Datum: middle of the knee axis; x rearward, y sideways, z up.
- Covers the front of a prosthetic knee and turns with its head. The wearer kneels on the lower front edge with 600 N.
- Head: flat front at x −31, 28 mm wide, z −26 to 18; top at z 26. A 41 mm round plinth rises from it at x −6.
- Two 2.2 mm tapping screws come through the head from behind at y ±9.3, z −13, and stand 5.5 mm out of its front.
- Frame edge below: (x, z) from (−36, −27) to (−17, −5), then a 22 mm radius about the axis; corners 7 mm. The head can turn 1.5° past straight.
- Room: within y ±33 and below z 33, where the socket coupling tilts.
- Outdoors, rain and sun. 1,000 a year.

Sun and rain suggest ASA, and the faceted shell repeats well in a mould. Its wall is 2.2 mm. The sides and top open toward the rear, so the core draws straight back.

Kneeling must not rest on the thin wall alone. Two bosses and four 1 mm ribs run back to the head's flat front. The lower ribs stand right behind the edge that is knelt on. If only they and the bosses carry 600 N, 38 mm² bears about 16 MPa.

The bosses also take the screws, in 1.75 mm holes 6.2 mm deep, so no screw shows in front.

The rim follows the frame's edge 0.2 mm away, but is cut as if the knee had turned 2.2° past straight. The head stops at 1.5°, so the cap never becomes the stop.

A 44 mm opening clears the plinth by 1.5 mm and runs out at the rear edge, which needs no side core.

CAD program (build123d, mm):

```python
"""Knee cap."""

import functools
import math
from build123d import *

BOSS_R = 22
LEDGE_Z = -27
BACK_X = 39
SEAM = [(-45, LEDGE_Z), (-36, LEDGE_Z), (-17, -5)]  # the knee cap lies along it
FRAME_BACK = [(15, -12), (9, -34), (BACK_X, -77), (BACK_X, -108), (20, -158)]
NOTCH_R = 7
SPIGOT_Z = -158
HEAD_TOP = 26
NOSE_X = -31
PYRAMID_X = -6  # ahead of the knee axis
CAP_SCREW_Y = 9.3
CAP_SCREW_Z = -13
WALL, GAP = 2.2, 0.2
CAP_CREASE, CAP_TOP, CAP_LOW = (-43.5, 13), (-33.5, 30.5), (-37.3, -26)
CAP_FACETS = [[(CAP_CREASE[0], 0, CAP_CREASE[1]), (CAP_CREASE[0], 9, CAP_CREASE[1]), (CAP_LOW[0], 0, CAP_LOW[1])],
              [(CAP_CREASE[0], 0, CAP_CREASE[1]), (CAP_CREASE[0], 9, CAP_CREASE[1]), (CAP_TOP[0], 0, CAP_TOP[1])],
              [(CAP_CREASE[0], 13, CAP_CREASE[1]), (CAP_LOW[0], 14.5, CAP_LOW[1]), (-23, 31, -8)],
              [(CAP_CREASE[0], 13, CAP_CREASE[1]), (CAP_TOP[0], 17, CAP_TOP[1]), (-24, 30, 18)],
              [(CAP_TOP[0], 0, CAP_TOP[1]), (CAP_TOP[0], 9, CAP_TOP[1]), (0, 0, CAP_TOP[1] + 1)],
              [(-24, 31, 0), (-24, 31, 9), (0, 32, 0)]]
CAP_BACK, CAP_OPENING = -17, 44
CAP_SWING = 2.2  # degrees past straight before the cap would meet the frame
CAP_RIB_Y, CAP_RIBS = 5.6, [(7, 18), (-20.5, 7)]  # middle and height; the lower pair backs the edge that is knelt on


def outline(points, radius=0):
    """A face through the points, all corners rounded."""
    face = Face(Wire.make_polygon([(*p, 0) for p in points]))
    face = face if face.normal_at().Z > 0 else Face(Wire.make_polygon([(*p, 0) for p in reversed(points)]))
    return face.fillet_2d(radius, face.vertices()) if radius else face


def near(things, *points):
    return [min(things, key=lambda v: math.dist((v.X, v.Y), p)) for p in points]


def half_section(outside, bore=()):
    """Half the section of a turned piece: rows of (diameter, z), or (diameter, z, radius) at the end of an arc, both lists rising."""
    bore = list(bore) or [(0, outside[0][1]), (0, outside[-1][1])]
    edges = []
    for rows in (outside, bore):
        for a, b in zip(rows, rows[1:]):
            p, q = Vector(a[0] / 2, 0, a[1]), Vector(b[0] / 2, 0, b[1])
            if len(b) == 2:
                edges.append(Edge.make_line(p, q))
            else:
                rise = b[2] - math.sqrt(b[2] ** 2 - (q - p).length ** 2 / 4)
                edges.append(Edge.make_three_point_arc(p, (p + q) / 2 + Vector(0, 1, 0).cross(q - p).normalized() * rise, q))
    edges += [Edge.make_line((a[0] / 2, 0, a[1]), (b[0] / 2, 0, b[1])) for a, b in ((outside[0], bore[0]), (outside[-1], bore[-1])) if a[:2] != b[:2]]
    return Face(Wire.combine(edges)[0])


def drilled(at, way, d, depth, point=118):
    """The room that a drill leaves: full size to depth, then its point."""
    tip = 0 if point == 180 else d / 2 / math.tan(math.radians(point / 2))
    rows = [(d, 0), (d, depth)] + ([(0, depth + tip)] if tip else [])
    return Solid.revolve(half_section(rows), 360, Axis.Z).moved(Plane(at, z_dir=way).location)


def faceted(facets, inside, inset=0.0, blend=0.0, both=True):
    """A block trimmed by flat facets, each moved in by inset; blend rounds the edges between them."""
    size, inside = 400, Vector(inside)
    solid = Solid.make_box(size, size, size, Plane(inside - Vector(size, size, size) / 2))
    for points in facets:
        for hand in (1, -1) if both else (1,):
            a, b, c = (Vector(x, hand * y, z) for x, y, z in points)
            out = (b - a).cross(c - a).normalized()
            out = out if out.dot(a - inside) > 0 else -out
            if hand == 1 or abs(out.Y) > 1e-6:
                solid = solid.split(Plane(a - out * (inset + blend), z_dir=out), Keep.BOTTOM)
    return solid.solid().offset_3d([], blend, kind=Kind.ARC) if blend else solid


def frame_side_view():
    with BuildSketch() as view:
        add(outline([*SEAM, *FRAME_BACK, (-45, SPIGOT_Z)]))
        Circle(BOSS_R)
        fillet(near(view.vertices(), (-20, -8), (14, -17), FRAME_BACK[1], SEAM[1]), NOTCH_R)
        fillet(near(view.vertices(), *FRAME_BACK[2:4]), 2 * NOTCH_R)
    return view.sketch


def cap_body(inset=0.0):
    return faceted(CAP_FACETS, (-20, 0, 0), inset, blend=4 - inset)


def cap_side_view():
    """Its rim follows the frame's seam, swung past straight."""
    with BuildSketch() as view:
        add(outline([(-50, LEDGE_Z), (CAP_BACK, LEDGE_Z), (CAP_BACK, 40), (-50, 40)]))
        add(Face(frame_side_view().face().outer_wire().offset_2d(GAP)).rotate(Axis.Z, -CAP_SWING), mode=Mode.SUBTRACT)
    return view.sketch


def cap_room():
    """The hollow of the knee cap, round its two screw bosses and the ribs that bear on the head."""
    with BuildPart() as room:
        add(cap_body(WALL))
        for y in (CAP_SCREW_Y, -CAP_SCREW_Y):
            with BuildSketch(Plane.YZ.offset(NOSE_X)):
                with Locations((y, CAP_SCREW_Z)):
                    Circle(2.5)
            extrude(amount=-14, taper=-1, mode=Mode.SUBTRACT)
            with BuildSketch(Plane.YZ.offset(NOSE_X)):
                for z, height in CAP_RIBS:
                    with Locations((math.copysign(CAP_RIB_Y, y), z)):
                        Rectangle(1, height)
            extrude(amount=-14, taper=-0.6, mode=Mode.SUBTRACT)
            add(drilled((NOSE_X, y, CAP_SCREW_Z), (-1, 0, 0), 1.75, 6.2, 180))
    return room.part


def cap_opening():
    """Room for the pyramid's plinth."""
    return drilled((PYRAMID_X, 0, HEAD_TOP - 2), (0, 0, 1), CAP_OPENING, 40, 180)


@functools.cache
def make_knee_cap():
    with BuildPart() as cap:
        extrude(Plane.XZ * cap_side_view(), amount=40, both=True)
        add(cap_body(), mode=Mode.INTERSECT)
        add(cap_room(), mode=Mode.SUBTRACT)
        add(cap_opening(), mode=Mode.SUBTRACT)
    return cap.part


result = make_knee_cap()
```
